Design the mains box of a bench robot; a flat lid, louvred over the supplies, closes its rear. Seen from behind, the datum is 32 mm left of an upright's centreline and 40 mm below a rail's.

It houses:
- two supplies, 82 x 99 x 30 mm, with M3 threads in one long side, 10 and 84 mm from the lower end. Terminals at the upper end start 12 mm from that side, at 9.5 mm pitch: live, neutral, earth, minus, plus. Cores enter them 15.5 mm above the supply's frame side; mains cores are 1.8 mm thick, output cores 2.8 mm on the supply next to the frame and 2.2 mm on the other;
- a C14 inlet: cutout 27.5 x 31.5, screws 36 apart, 23 deep;
- a rocker switch, cutout 19.2 x 12.9;
- an 8 mm DC socket, and an XT60 socket of 11.4 x 18.6 with screws 26 apart.

M5 threads wait in the upright, 91 mm up, and in the rail, 45 mm left. An earth screw with a 16 mm washer must lie on the upright itself, 54 mm up; 9 mm to the left its tag turns to the rear. Mains must stay apart from the outputs, and no mounting screw may enter its space. Ten a year.

Mains and heat call for a flame-retardant plastic, and ten a year for printing: ABS V0, printed on its face.

The supplies lie one over the other, with 5 mm of air between them, in a box 90 x 162 x 78 mm. They are screwed through one side wall. A bulkhead 1 mm above their upper ends has a close hole for each core. Over it is a bay 47 mm high for inlet, switch and sockets.

A partition from floor to lid splits this bay. It starts between the earth and minus terminals, then cranks 12 mm aside to clear the inlet's cutout. Inlet, switch and mains cores are on one side, both output sockets on the other.

The two M5 holes lie outside the walls, one in an ear above the box and one in the floor plate's margin, so neither screw enters the mains space. Only the earth screw does: an 18 mm opening in the floor lets its washer lie on the upright itself.

CAD program (CadQuery, mm):

```python
"""Supply case. Seen from behind, x runs right and y up from the datum, and z runs from the frame to the lid; so UP here points to the rear and FRONT points down.
Its lower wall is closed, and no screw but the earth's leads from inside it to the frame.
Bulkhead and partition reach from floor to lid, so that inlet, switch and mains cores lie in a closed cell, apart from the output sockets and their cores."""

import math
import cadquery as cq

SIDES = (-1, 1)
PUSH_FIT = 0.2
M3_CLEAR, M5_CLEAR, PILOT = 3.4, 5.5, 2.4  # PILOT takes a 2.9 tapping screw
PROFILE = 30
RAIL_L = 750
SIDE_X = (RAIL_L + PROFILE) / 2
LOW_RAIL = 310
WALL = 2.5
FLOOR = 4
BOSS_D = 8
STEPPER_BOARD = dict(lead=2.2)
SERVO_BOARD = dict(lead=2.8)
SUPPLY_AT, SUPPLY_PLATE, SUPPLY_BOX, SUPPLY_DEEP = (-358, 270), (104, 174), (-38, 52, -84, 78), 78
SUPPLY_EAR, SUPPLY_RAIL = (SUPPLY_AT[0] + SIDE_X, 91), (-45, LOW_RAIL - SUPPLY_AT[1])  # on the upright and the low rail, both outside the mains compartment
SUPPLY_BOSSES = [(u, v) for u in (SUPPLY_BOX[0] + BOSS_D / 2, SUPPLY_BOX[1] - BOSS_D / 2) for v in (SUPPLY_BOX[2] + BOSS_D / 2, SUPPLY_BOX[3] - BOSS_D / 2)]
PSU_SIZE, PSU_V, PSU_LEVELS, PSU_HOLES, PSU_TERMINALS = (82, 99, 30), -74, (7.5, 42.5), (10, 84), [-12 - 9.5 * k for k in range(5)]  # LRS-50: L, N, earth, minus, plus
PSU_CLAMP_Z = 15.5
TERMINALS_U = [SUPPLY_BOX[1] - WALL + u for u in PSU_TERMINALS]
MAINS_CORE = 1.8
BULKHEAD = PSU_V + PSU_SIZE[1] + 1  # a wall over the supplies' terminals, with a hole for each core
BAY = BULKHEAD + WALL
PARTITION_U, PARTITION_CRANK = ((TERMINALS_U[2] + TERMINALS_U[3]) / 2, 2), 39  # it parts the bay above into a mains cell and a low-voltage cell
INLET_AT, INLET_CUT, INLET_SCREWS = (20, 26), (27.5, 31.5), 36  # IEC 60320 C14 with fuse
SWITCH_AT, SWITCH_CUT = (58, 56), (19.2, 12.9)
EARTH_AT = (SUPPLY_AT[0] + SIDE_X, 54)
EARTH_TAG = 9
CONTACT_D = 16
JACK_AT = (-19, 64)
JACK_D = 8
XT60_AT = (-11, 28)
XT60_BODY = (11.4, 18.6)
XT60_SCREWS = 26


def block(x0, x1, y0, y1, z0, z1):
    return cq.Workplane().box(x1 - x0, y1 - y0, z1 - z0, centered=False).translate((x0, y0, z0))


def walls(u0, u1, v0, v1, deep, bosses):
    shell = block(u0, u1, v0, v1, 0, deep).edges("|Z").fillet(BOSS_D / 2)
    posts = (
        cq.Workplane(origin=(0, 0, FLOOR))
        .pushPoints(bosses)
        .rect(BOSS_D, BOSS_D)
        .extrude(deep - FLOOR)
        .edges("|Z")
        .fillet(2)
    )
    room = block(u0 + WALL, u1 - WALL, v0 + WALL, v1 - WALL, FLOOR, deep).cut(posts)
    pilots = cq.Workplane(origin=(0, 0, deep)).pushPoints(bosses).circle(PILOT / 2).extrude(-9)
    return shell.cut(room).cut(pilots)


PSU_SCREWS = [(PSU_V + v, z + PSU_SIZE[2] / 2) for z in PSU_LEVELS for v in PSU_HOLES]
INLET_HOLES = [(INLET_AT[0] + s * INLET_SCREWS / 2, INLET_AT[1]) for s in SIDES]
XT60_HOLES = [(XT60_AT[0], XT60_AT[1] + s * XT60_SCREWS / 2) for s in SIDES]

u0, u1, v0, v1 = SUPPLY_BOX
(foot, head), half = PARTITION_U, WALL / 2
partition = [(foot, BULKHEAD), (foot, PARTITION_CRANK), (head, PARTITION_CRANK + foot - head), (head, v1)]
mitres = [0, half * math.tan(math.radians(22.5)), half * math.tan(math.radians(22.5)), 0]
(xt_u, xt_z), (xt_w, xt_h) = XT60_AT, [size / 2 + PUSH_FIT for size in XT60_BODY]

part = cq.Workplane().rect(*SUPPLY_PLATE).extrude(FLOOR).edges("|Z").fillet(6)
part = part.union(
    cq.Workplane(origin=(SUPPLY_EAR[0], SUPPLY_EAR[1] - 7, 0)).slot2D(14 + 18, 18, 90).extrude(FLOOR)
)
part = part.union(walls(*SUPPLY_BOX, SUPPLY_DEEP, SUPPLY_BOSSES))
part = part.union(block(u0, u1, BULKHEAD, BAY, FLOOR, SUPPLY_DEEP))
faces = [[(u + s * half, v + s * mitre) for (u, v), mitre in zip(partition, mitres)][::s] for s in SIDES]
part = part.union(cq.Workplane().polyline(faces[1] + faces[0]).close().extrude(SUPPLY_DEEP))

for level, board in zip(PSU_LEVELS, (SERVO_BOARD, STEPPER_BOARD)):
    for u, core in zip(TERMINALS_U, 3 * [MAINS_CORE] + 2 * [board["lead"]]):
        part = part.cut(
            cq.Workplane("XZ", origin=(u, BAY, level + PSU_CLAMP_Z))
            .circle((core + 3 * PUSH_FIT) / 2)
            .extrude(WALL)
        )

part = part.cut(cq.Workplane().pushPoints([SUPPLY_EAR, SUPPLY_RAIL]).circle(M5_CLEAR / 2).extrude(FLOOR))
# the earth tag's washer lies on the upright itself
part = part.cut(cq.Workplane().moveTo(*EARTH_AT).circle(CONTACT_D / 2 + 1).extrude(FLOOR))
part = part.cut(cq.Workplane().moveTo(EARTH_AT[0] - EARTH_TAG, EARTH_AT[1]).circle(4).extrude(FLOOR))

part = part.cut(
    cq.Workplane("YZ", origin=(u1, 0, 0)).pushPoints(PSU_SCREWS).circle(M3_CLEAR / 2).extrude(-WALL)
)
part = part.cut(
    cq.Workplane("XZ", origin=(0, v1, 0)).moveTo(*JACK_AT).circle((JACK_D + PUSH_FIT) / 2).extrude(WALL)
)

part = part.union(block(xt_u - xt_w - 4, xt_u + xt_w + 4, v1 - BOSS_D - 1, v1, FLOOR, XT60_HOLES[-1][1] + 4))
for u, z in INLET_HOLES:
    part = part.union(block(u - 3.5, u + 3.5, v1 - BOSS_D - 1, v1, FLOOR, z + 4))
part = part.cut(
    cq.Workplane("XZ", origin=(0, v1, 0)).pushPoints(INLET_HOLES + XT60_HOLES).circle(PILOT / 2).extrude(BOSS_D)
)

part = part.cut(block(xt_u - xt_w, xt_u + xt_w, v1 - BOSS_D - 1, v1, xt_z - xt_h, xt_z + xt_h))
part = part.cut(
    block(INLET_AT[0] - INLET_CUT[0] / 2, INLET_AT[0] + INLET_CUT[0] / 2, v1 - WALL, v1, INLET_AT[1] - INLET_CUT[1] / 2, INLET_AT[1] + INLET_CUT[1] / 2)
)
part = part.cut(
    block(u1 - WALL, u1, SWITCH_AT[0] - SWITCH_CUT[1] / 2, SWITCH_AT[0] + SWITCH_CUT[1] / 2, SWITCH_AT[1] - SWITCH_CUT[0] / 2, SWITCH_AT[1] + SWITCH_CUT[0] / 2)
)

result = part
```
